Each roller half of a pool cleaner needs a replaceable scrubbing cover. It sits on a plastic tube whose radius grows evenly from 31 mm at the inner end to 32.8 mm at the outer end, over 168.5 mm. Three slots in the tube's inner end, 4.2 mm wide and 8.3 mm long, can take torque, and a flange of 36.5 mm radius closes the outer end. The axis runs 53 mm above the pool floor at 39 rpm, in both directions, and the hull's nearest rib is 59 mm from it. The track runs closer: its lugs pass 51.3 mm from the axis, beginning 163 mm from the tube's inner end. The track can wander 1 mm inward, and the roller 0.5 mm outward. It must loosen algae from tile, concrete and liner without scratching, and help the machine along. Chlorinated water, sun while drying, 80,000 a year.

Soft blades scrub without scratching, and a soft material also lets them pull out of a mould although they point all round. So this is one moulding in TPE, stripped from a ring of slides.

Twelve straight fins, 1.2 mm thick at the tip, 2.3 mm at the root and about 159 mm long, just reach the floor at 53 mm radius. Between them stand twelve rows of ten short blades, set at 45° one way and the other. They reach 51 mm, so they touch only where the fins bend or the ground is uneven, and their opposed angles cancel any sideways push.

The fins end 2.1 mm short of the track. The play of roller and track can take up 1.5 mm of that, which leaves 0.6 mm. Fins 2 mm longer could overlap the track's lugs by 1.4 mm and rub on them.

The sleeve is 35 mm in outer radius, leaving a wall of 4.7 mm at the inner end and 3 mm near the outer, before the mouth. Its tapered bore is 2.2 % smaller than the tube, so it grips by stretch. Three keys in the tube's slots carry the torque, so the brush can't creep round. The mouth is eased to lead the tube in.

The model, in FreeCAD:

```python
"""Brush. z runs along the roller's axis from the machine's middle plane, so the tube's inner end lies at 5.5."""

import math
import FreeCAD as App
import Part
from FreeCAD import Vector

DRAFT = 0.6
SLOPE = math.tan(math.radians(DRAFT))
BRUSH_R = 53
SLEEVE_R, SLEEVE_Z, FINS, BLADES = 35, (5.5, 174), 12, 10
BLADE_L, BLADE_R, BLADE_ANGLE, FIN_END = 17, 51, 45, 167  # the fins stay clear of the track, which begins at 168.5 and can come 1.5 nearer
TUBE_R = 31                                         # at the small end
O, Y, Z = Vector(0, 0, 0), Vector(0, 1, 0), Vector(0, 0, 1)


def turned(*profile):
    """A body of revolution about z, from (radius, z) corners."""
    points = [Vector(r, 0, z) for r, z in profile]
    return Part.Face(Part.makePolygon(points + points[:1])).revolve(O, Z, 360)


def outline(w, l, z):
    """A rectangle, lying at height z."""
    a, b = w / 2, l / 2
    return Part.makePolygon([Vector(a, b, z), Vector(-a, b, z), Vector(-a, -b, z), Vector(a, -b, z), Vector(a, b, z)])


def pad(w, l, root, tip, slope=SLOPE):
    """A drafted rib or pad along z that is w by l at its tip."""
    grow = slope * abs(tip - root)
    return Part.makeLoft([outline(w + 2 * grow, l + 2 * grow, root), outline(w, l, tip)], True, True)


def tube_r(z):
    """Radius of the taper on which the brush sits."""
    return TUBE_R + SLOPE * (z - SLEEVE_Z[0])


z0, z1 = SLEEVE_Z
step, mouth = (FIN_END - z0 - 2) / BLADES, tube_r(z1) + 0.6
fin = pad(FIN_END - z0 - 2.2, 1.2, SLEEVE_R - 1, BRUSH_R, slope=0.03)
fin = fin.rotated(O, Y, 90).translated(Vector(0, 0, (z0 + FIN_END + 1) / 2))
blade = pad(1.3, BLADE_L, SLEEVE_R - 1.2, BLADE_R, slope=0.015)
row = [
    blade.rotated(O, Z, BLADE_ANGLE * (-1) ** k).rotated(O, Y, 90).translated(Vector(0, 0, z0 + 1 + step * (k + 0.5)))
    for k in range(BLADES)
]
bodies = [body.rotated(O, Z, 360 / FINS * k) for k in range(FINS) for body in (fin.rotated(O, Z, 180 / FINS), *row)]

# the mouth is eased: it leads the tube in, and clears the stub of the tube's gate
sleeve = turned(
    (SLEEVE_R, z0),
    (SLEEVE_R, z1),
    (mouth + 0.1, z1),
    (mouth, z1 - 2.5),
    (0.978 * tube_r(z1 - 6), z1 - 6),
    (0.978 * tube_r(z0), z0),
)

key = pad(3.6, 3.8, z0, z0 + 8).translated(Vector(TUBE_R - 0.5, 0, 0))
keys = [key.rotated(O, Z, 120 * k) for k in range(3)]

result = sleeve.multiFuse(bodies + keys).removeSplitter()
Part.show(result)
```
